- Cylinder wall for one piston of an air actuator, 10.3 bar, damp air.
- Datum: floor of its seat in the housing, outward positive. The seat is 58 mm across and 3.1 deep.
- A loose ring, 52.9 mm bore, slides over it from outside and clamps it into the seat. The ring must not touch the housing. The tube must be free to turn until then.
- Piston seal: works in a 50.8 mm bore from about 6 mm outward; its free lip is 52.2 mm and enters from the housing end.
- End cap: 50.75 mm spigot from the far end, O-ring standing at 51.6, shoulder at 44.8. Just before the shoulder the cap has a groove 2.2 mm wide and about 1 deep for a permanent joint.
- Pull on the joint: 6.7 kN at worst.
- The maker can't flare tube. 4,000 a year.

Damp air and a running seal call for a smooth bore that doesn't rust, so the tube is stainless 304, turned from thick seamless tube and polished. A 0.9 mm wall is ample: 10.3 bar gives 29 MPa of hoop stress, and the worst pull 6,700 / (π × 51.7 × 0.9) = 46 MPa. It is also thin enough to roll.

Since flaring is out, the clamping lip is turned from the solid. It is 57.94 mm across, to turn freely in the seat, and 4 mm thick. That leaves it 0.9 mm proud, so the ring bears on the lip alone.

Both mouths have lead-ins of about 20°, each wider than the seal that enters. The housing end opens to 53.4 mm over 3.6 mm, and the cap end to 52 mm over 1.7 mm.

The last 2.2 mm is rolled down by 1 mm into the cap's groove, which locks the two together.

The part in build123d (millimetres):

```python
"""Tube. Along Z from the lip's face; rolled: with its far end stepped down into the cap's groove."""

from build123d import *

WIDTH = 76.2
EDGE = 0.3
LIP_SEAT_D, LIP_SEAT_DEPTH = 58, 3.1  # centres each tube
TUBE_X = WIDTH / 2 - LIP_SEAT_DEPTH
BORE = 50.8
TUBE_D = 52.6
TUBE_WALL = (TUBE_D - BORE) / 2
LIP_D, LIP_T = LIP_SEAT_D - 0.06, 4  # the shop has no drawn 2 in tube, so the lip is turned, not flared
SEAL_MOUTH, SEAL_LEAD_L = 53.4, 3.6  # 20 degree lead-in for the piston seal, whose lip stands at 52.2
ORING_MOUTH, ORING_LEAD_L = 52, 1.7  # 20 degree lead-in for the cap's O-ring, which stands at 51.6
JOINT_X = 79.8  # where the tube ends against the cap's shoulder
TUBE_L = JOINT_X - TUBE_X
ROLL_W, ROLL_DEPTH = 2.2, 1  # the groove that the tube is rolled into
rolled = True

inner, outer = BORE / 2, TUBE_D / 2
step = TUBE_L - ROLL_W
with BuildPart() as tube:
    with BuildSketch(Plane.XZ) as wall:
        end = [(outer, TUBE_L), (ORING_MOUTH / 2, TUBE_L), (inner, TUBE_L - ORING_LEAD_L)]
        if rolled:
            end = [(outer, step + TUBE_WALL), (outer - ROLL_DEPTH, step + TUBE_WALL), (outer - ROLL_DEPTH, TUBE_L),
                   (ORING_MOUTH / 2 - ROLL_DEPTH, TUBE_L), (inner - ROLL_DEPTH, TUBE_L - ORING_LEAD_L), (inner - ROLL_DEPTH, step), (inner, step)]
        Polygon((SEAL_MOUTH / 2, 0), (LIP_D / 2 - EDGE, 0), (LIP_D / 2, EDGE), (LIP_D / 2, LIP_T), (outer, LIP_T), *end,
                (inner, SEAL_LEAD_L), align=None)
        if rolled:
            fillet(wall.vertices().sort_by_distance((outer, step + TUBE_WALL))[0], TUBE_WALL)
    revolve(axis=Axis.Z)

result = tube.part
```
